You have the left half of a toy robot's gearbox, which is also its hip. Datum: hip axis, x rearward, y up, z left from the seam.

It holds 2 mm pins at (−6.4, 49.4), (−0.2, 41.4) and (−6.4, 33.5), ending at z 10.5, 8.5 and 8.5. The gears on them reach z 7.8, 5.4 and 3. A crank hub of 6 turns at (0, 25). Two 4 mm rods, knurled where you grip them, sit at (0, 0) and (−8.5, −2): the legs swing on the first, and the links that keep the feet level swing on the second. The leg's inner face runs at z 9.9; its lever tapers from half width 8 at y 3 to 4.4 at y 19.2, and swings 6.9° each way. Stop it soon after that: a child may pull the ankle, 74 below, with 67 N. Lugs in the torso, 2.4 high and reaching 2.5 to your side of the seam, locate the box at (10.9, 23), (10.9, 51) and (−16.2, 31.5). A 3 mm chest lamp sits at y 47, flange 20.4 ahead, split by the seam. The speaker's two leads cross ahead of the box at x −17.2, y 34.9 and 35.9, and must stay off the levers. The right half carries the motor, and 2.3 × 8 screws come through it at (−4, 9.5), (−13.6, 41.5) and (−14.8, 56.5).

Gear centres and hip rods belong in one moulding, so that one tool sets them all; only the motor's pinion is placed by the right half. ABS is stiff enough and shrinks little, and every pin hole stands on the same core.

The case is 9.5 mm deep, which leaves 0.4 mm to the leg. Its wall is 1.4 mm, but the floor is 3 mm thick round the two rods, whose 3.98 mm bores grip their knurls. The pins sit in 2.05 mm holes in bosses, and the crank's hub runs in a 6.2 mm bore.

A pull of 67 N at the ankle is 67 × 0.074 = 5 N·m at the hip. Two cheeks outside the case meet the lever's flanks at 7.4°, half a degree after its normal travel, and stand out to z 12.6 to give it a face to land on. That landing still has to be tested.

Notches in the rim take the torso's lugs, half a holder in front takes the lamp, and a small hook keeps wires off the levers. Three screw bosses with spigots line up the other half.

The part in build123d (millimetres):

```python
"""Gear case."""

import math
from build123d import *

def rect(x0, x1, y0, y1, r=0):
    return [(x0, y0, r), (x1, y0, r), (x1, y1, r), (x0, y1, r)]


RIB_DRAFT = 0.6
SCREW_D = 2.3
PILOT_D = 1.8
PILOT_DEPTH = 9
BOSS_D, SPIGOT_D, SPIGOT, WELL_D, WELL_WALL, SEAT_Z = 4.6, 4.2, 1.0, 4.8, 1.1, 2.6
PRESS, LIGHT_PRESS, SLIP, PLAY = 0.08, 0.02, 0.15, 0.2  # on a diameter: two press fits on steel, a seat's clearance, and running clearance
MODULE = 0.5
MESH_GAP = 0.1
STAGES = ((8, 28), (10, 30), (10, 30), (10, 32))  # pinion and wheel, from the motor down: 100.8 to 1
STAGE_ANGLES = (52, 128, 52, 127)  # from each wheel to the pinion that drives it
CRANK_Y = 25
WHEEL_Z = (5.4, 3.0, 0.6, -3.0)
FACE = 2.0
PINION_L = 3.8
GEAR_HUB = 0.4
CASE_HALF, CASE_WALL, CASE_BACK, CASE_FRONT, TUB_TOP = 9.5, 1.4, 10.9, -16.2, 48.9
CASE_LOW = [(CASE_FRONT, 29, 4), (-13.8, 22, 4), (-13.8, -6.5, 3), (5, -6.5, 3), (CASE_BACK, 5, 4)]
CASE = [*CASE_LOW, (CASE_BACK, 62, 3), (7, 65.4, 3), (-9, 65.4, 3), (CASE_FRONT, 56, 4)]
TUB = [*CASE_LOW, (CASE_BACK, TUB_TOP), (CASE_FRONT, TUB_TOP)]
CASE_SCREWS = ((-4, 9.5), (-13.6, 41.5), (-14.8, 56.5))
CASE_KEYS, KEY_W, KEY_H = ((CASE_BACK, 23), (CASE_BACK, 51), (CASE_FRONT, 28.5 + 3)), 5, 2.4  # notches that take the torso's lugs
MOTOR_D = 20
MOTOR_FLATS = 15
MOTOR_Z = -1.6
CRADLE_L = 14
MOTOR_BOSS = 6.15
CRUSH_RIBS, CRUSH_R = ((MOTOR_D / 2, 0), (-4.5, MOTOR_FLATS / 2), (4.5, MOTOR_FLATS / 2)), 0.6  # where they grip the can, each with its opposite
THIN_PIN = 2
GEAR_PIN_L = 17
SHORT_PIN_L = 11
SHORT_PIN_Z, PIN_BOSS, ROD_D = 5, 4.0, 4  # the short pin's middle: it ends clear of the motor
LINK_OFFSET = (-8.5, -2)  # from the hip to the links' rod
CRANK_HUB_D = 6
HIP_STOP, CHEEK_Z = 7.4, 12.6  # degrees at which a lever meets a cheek on the gearbox, half a degree past the crank's dead centre; the cheek's top
LAMP_Y, LAMP_SEAT, LAMP_HOLDER = 47, 20.4, 3.2  # the 3 mm chest lamp is shut in the gearbox's seam: height, how far ahead its flange stands, half the holder's width
LEAD_HOOK = [(-15.6, 33.4), (-19.2, 33.4, 0.8), (-19.2, 37.6, 0.4), (-17.3, 37.6), (-17.3, 36.8), (-18.2, 36.5), (-18.2, 34.4), (-15.6, 34.4)]  # it keeps the speaker's leads off the levers
LEVER_FLANK = ((8, 3), (4.4, 19.2))


def outline(corners, grow=0.0, z=0.0):
    """A closed wire through corners, rounded where they have a radius, and moved out all round by grow."""
    if sum(a[0] * b[1] - b[0] * a[1] for a, b in zip(corners, [*corners[1:], corners[0]])) < 0:
        corners = corners[::-1]
    spots, bends = [Vector(c[0], c[1], z) for c in corners], []
    for k, c in enumerate(corners):
        into, away = (spots[k] - spots[k - 1]).normalized(), (spots[(k + 1) % len(spots)] - spots[k]).normalized()
        turn = math.atan2(into.cross(away).Z, into.dot(away))
        out = (into + away).normalized().cross(Vector(0, 0, 1))
        tip, sense = spots[k] + out * (grow / math.cos(turn / 2)), math.copysign(1, turn)
        if len(c) > 2 and c[2]:
            room = 0.46 * min((spots[k] - spots[j % len(spots)]).length for j in (k - 1, k + 1)) / abs(math.tan(turn / 2))
            r = max(min(c[2], room) + sense * grow, 0.15)
            leg = r * abs(math.tan(turn / 2))
            bends.append((tip - into * leg, tip - out * (sense * r * (1 / math.cos(turn / 2) - 1)), tip + away * leg))
        else:
            bends.append((tip,))
    edges = []
    for bend, following in zip(bends, [*bends[1:], bends[0]]):
        edges += [Edge.make_three_point_arc(*bend)] if len(bend) > 1 else []
        edges.append(Edge.make_line(bend[-1], following[0]))
    return Wire(edges)


def slab(corners, z0, z1, draft=1.0, grow=0.0):
    """An outline at z0, extruded to z1. It narrows on the way by draft, or widens if that is negative."""
    shrink = abs(z1 - z0) * math.tan(math.radians(draft))
    if not draft:
        return Solid.extrude(Face(outline(corners, grow, z0)), (0, 0, z1 - z0))
    return Solid.make_loft([outline(corners, grow, z0), outline(corners, grow - shrink, z1)], ruled=True)


def flipped(corners, way):
    return [(way * c[0], *c[1:]) for c in corners]


def post(at, d, z0, z1, draft=None):
    """A round post or hole of diameter d at z0, which widens towards z1."""
    draft = RIB_DRAFT if draft is None else draft
    plane, high = Plane((*at, z0), x_dir=(0.6, 0.8, 0), z_dir=(0, 0, z1 - z0)), abs(z1 - z0)
    return Solid.make_cone(d / 2, d / 2 + high * math.tan(math.radians(draft)), high, plane) if draft else Solid.make_cylinder(d / 2, high, plane)


def turned(profile, at=(0, 0, 0), along=(0, 0, 1), seam=(1, 0, 0)):
    """A body of revolution; profile: corners (radius, height) about the axis through at."""
    plane = Plane(at, x_dir=seam, z_dir=Vector(seam).cross(Vector(along)))
    return Solid.revolve(plane * Face(outline(profile)), 360, Axis(at, along))


def notch(corners, side, deep):
    """An opening in the rim of a shell."""
    return slab(corners, -side * 2, side * deep)


def within(solid, corners, z0, z1, draft=1.0, grow=0.0):
    """What of a solid lies inside a slab."""
    return solid - (slab(rect(-160, 160, -160, 160), -110, 110, 0) - slab(corners, z0, z1, draft, grow))


def screw_boss(at, nut, side, reach=40):
    """Round a screw between two halves: the boss that takes its thread, or the tube that takes its head."""
    return post(at, BOSS_D if nut else WELL_D + 2 * WELL_WALL, -side * 2, side * reach)


def screw_holes(at, nut, side, deep=PILOT_DEPTH):
    """The pilot hole in a boss; or the well for the head, the hole in its floor and the socket for the boss's spigot."""
    if nut:
        return [post(at, PILOT_D - 0.15, side * deep, -side * 2)]
    return [post(at, WELL_D, side * SEAT_Z, side * 45), post(at, SCREW_D + 0.2, -side, side * (SEAT_Z + 1), 0), post(at, SPIGOT_D + SLIP, side * SPIGOT, -side, 3)]


def spigot(at, side):
    """The end of a screw boss: it locates the other half, and bears on the floor of its socket."""
    bore, r = PILOT_D / 2 + 0.03, SPIGOT_D / 2
    return turned([(bore, 0), (bore + 0.15, -SPIGOT), (r - 0.3, -SPIGOT), (r, 0.3 - SPIGOT), (r, 0)], (*at, 0), (0, 0, side))


def polar(at, length, angle):
    """The point at length from at, angle degrees from +X."""
    return (at[0] + length * math.cos(math.radians(angle)), at[1] + length * math.sin(math.radians(angle)))


def swung(point, angle):
    """A point turned about the origin."""
    return tuple(Vector(*point).rotate(Axis.Z, angle))[:2]


def gear_train():
    """Axis and angle of motor pinion, three compound gears and output gear, set tooth into gap."""
    axes, angles = [(0, CRANK_Y)], [0.0]
    for (pinion, wheel), way in zip(STAGES[::-1], STAGE_ANGLES[::-1]):
        axes.append(polar(axes[-1], MODULE * (pinion + wheel) / 2 + MESH_GAP, way))
        angles.append(way + 180 + 180 / pinion - (angles[-1] - way) * wheel / pinion)
    return axes[::-1], angles[::-1]


GEAR_AXES, GEAR_ANGLES = gear_train()


def motor_can(grow, z0, z1, draft, at=(0, 0)):
    """The motor's section, round with two flats."""
    round_part = post(at, MOTOR_D + 2 * grow, z0, z1, -draft)
    return within(round_part, rect(at[0] - 20, at[0] + 20, at[1] - MOTOR_FLATS / 2 - grow, at[1] + MOTOR_FLATS / 2 + grow), z0, z1, draft)


def case_room(side, wall):
    corners = CASE if side > 0 else [*CASE_LOW, (CASE_BACK, TUB_TOP - 0.6), (CASE_FRONT, TUB_TOP - 0.6)]
    return slab(corners, -side * 0.5, side * (CASE_HALF - wall), 1, -wall)


def case_keys(side):
    return [notch(rect(x - 1.7, x + 1.7, y - KEY_H / 2 - 0.1, y + KEY_H / 2 + 0.1), side, KEY_W / 2 + 0.05) for x, y in CASE_KEYS if side > 0 or y < TUB_TOP]


def hip_cheeks(side):
    """The hip's stops: a leg that is forced bears on these, and not on the crank pin."""
    root, tip = (Vector(*corner) for corner in LEVER_FLANK)
    low, high = (swung(tuple(root + (tip - root) * k)[:2], -HIP_STOP) for k in (0.3, 0.95))
    cheeks = ((1, CASE_BACK - 0.3), (-1, -CASE_LOW[1][0] - 1.8))
    return [slab(flipped([low, (back, low[1], 0.6), (back, high[1], 0.6), high], way), side * CHEEK_Z, side * (CASE_HALF - 0.2), -RIB_DRAFT) for way, back in cheeks]


def lamp_room(side):
    """In the holder: for the chest lamp's lens, flange and legs. The leads leave through the cover."""
    seat, lens = LAMP_SEAT - 0.05, (3 + SLIP) / 2
    body = turned([(0, seat), (lens + 0.4, seat), (lens + 0.4, seat + 1.1), (lens, seat + 1.1), (lens, seat + 4), (0, seat + 4)], (0, LAMP_Y, 0), (-1, 0, 0), (0, 0, -side))
    legs = lambda front, deep: slab(rect(-front, CASE_FRONT - 0.05, LAMP_Y - 1.7, LAMP_Y + 1.7), side * deep, -side, -RIB_DRAFT)
    return [body, legs(seat + 0.5, 0.3), legs(seat - 1.4, 1.4 if side > 0 else LAMP_HOLDER + 0.2)]


def crush_ribs():
    """They grip the motor's can on its flats and its round, and so set the first pair of gears."""
    out, top = CRUSH_R - PRESS / 2, MOTOR_Z - CRADLE_L
    spots = [(way * (x if y else x + out), way * (y and y + out)) for x, y in CRUSH_RIBS for way in (1, -1)]
    profile = [(0, MOTOR_Z + 0.2), (CRUSH_R, MOTOR_Z + 0.2), (CRUSH_R, top + 1.8), (0.2, top + 0.3), (0, top + 0.3)]
    return [turned(profile, (GEAR_AXES[0][0] + x, GEAR_AXES[0][1] + y, 0), seam=(0.6, 0.8, 0)) for x, y in spots]


side = 1

hub_top = [z + FACE + GEAR_HUB + 0.1 for z in WHEEL_Z[:3]]
pinion_end = [z - PINION_L - 0.15 for z in WHEEL_Z[:3]]
with BuildPart() as room:
    add(case_room(side, CASE_WALL))
    add(slab(rect(-20, 20, -10, 3.4), side * (CASE_HALF - 3), side * 12, 0), mode=Mode.SUBTRACT)  # thick floor for the two rods
    add([screw_boss(at, side > 0, side) for at in CASE_SCREWS], mode=Mode.SUBTRACT)
    add([post(at, PIN_BOSS, z, side * 12) for at, z in zip(GEAR_AXES[1:4], hub_top if side > 0 else pinion_end) if z * side > 0], mode=Mode.SUBTRACT)
with BuildPart() as part:
    if side > 0:
        add(slab(CASE, 0, CASE_HALF))
        add([post(at, BOSS_D, CASE_HALF, 0) for at in CASE_SCREWS[1:]])
        add(post(GEAR_AXES[1], BOSS_D, SHORT_PIN_Z + SHORT_PIN_L / 2 + 1.2, CASE_HALF - 1))
    else:
        add([slab(TUB, 0, -CASE_HALF), slab(CASE, 0, MOTOR_Z)])
        add(motor_can(1.8, 0, MOTOR_Z - CRADLE_L, 1, GEAR_AXES[0]))
        add([post(at, WELL_D + 2 * WELL_WALL, z, 0) for at, z in zip(CASE_SCREWS[1:], (-CASE_HALF, -SEAT_Z))])
        add([motor_can(PLAY / 2, MOTOR_Z, -30, -RIB_DRAFT, GEAR_AXES[0]), post(GEAR_AXES[0], MOTOR_BOSS + 0.04, -3, 1, 0)], mode=Mode.SUBTRACT)
        add(crush_ribs())
    add([*hip_cheeks(side), slab(LEAD_HOOK, 0, side * (CASE_HALF - 0.5), RIB_DRAFT)])
    add(slab(rect(-LAMP_SEAT - 2, CASE_FRONT + 0.6, LAMP_Y - LAMP_HOLDER, LAMP_Y + LAMP_HOLDER, 0.4), 0, side * LAMP_HOLDER))
    add([room.part, *case_keys(side), *lamp_room(side)], mode=Mode.SUBTRACT)
    add([hole for at in CASE_SCREWS for hole in screw_holes(at, side > 0, side, 7)], mode=Mode.SUBTRACT)
    add([spigot(at, side) for at in CASE_SCREWS] if side > 0 else post(GEAR_AXES[1], PIN_BOSS, pinion_end[0], 0))
    ends = [middle + side * (length / 2 + 0.1) for middle, length in ((SHORT_PIN_Z, SHORT_PIN_L), (0, GEAR_PIN_L), (0, GEAR_PIN_L))]
    add([post(at, THIN_PIN + (0.05 if side > 0 else PLAY / 2), z, z - side * 7.9, 0 if side > 0 else RIB_DRAFT) for at, z in zip(GEAR_AXES[1:4], ends)], mode=Mode.SUBTRACT)
    bores = ((GEAR_AXES[4], CRANK_HUB_D + PLAY), ((0, 0), ROD_D - LIGHT_PRESS), (LINK_OFFSET, ROD_D - LIGHT_PRESS))
    add([post(at, d, side * 3, side * 12, 0) for at, d in bores], mode=Mode.SUBTRACT)

result = part.part
```
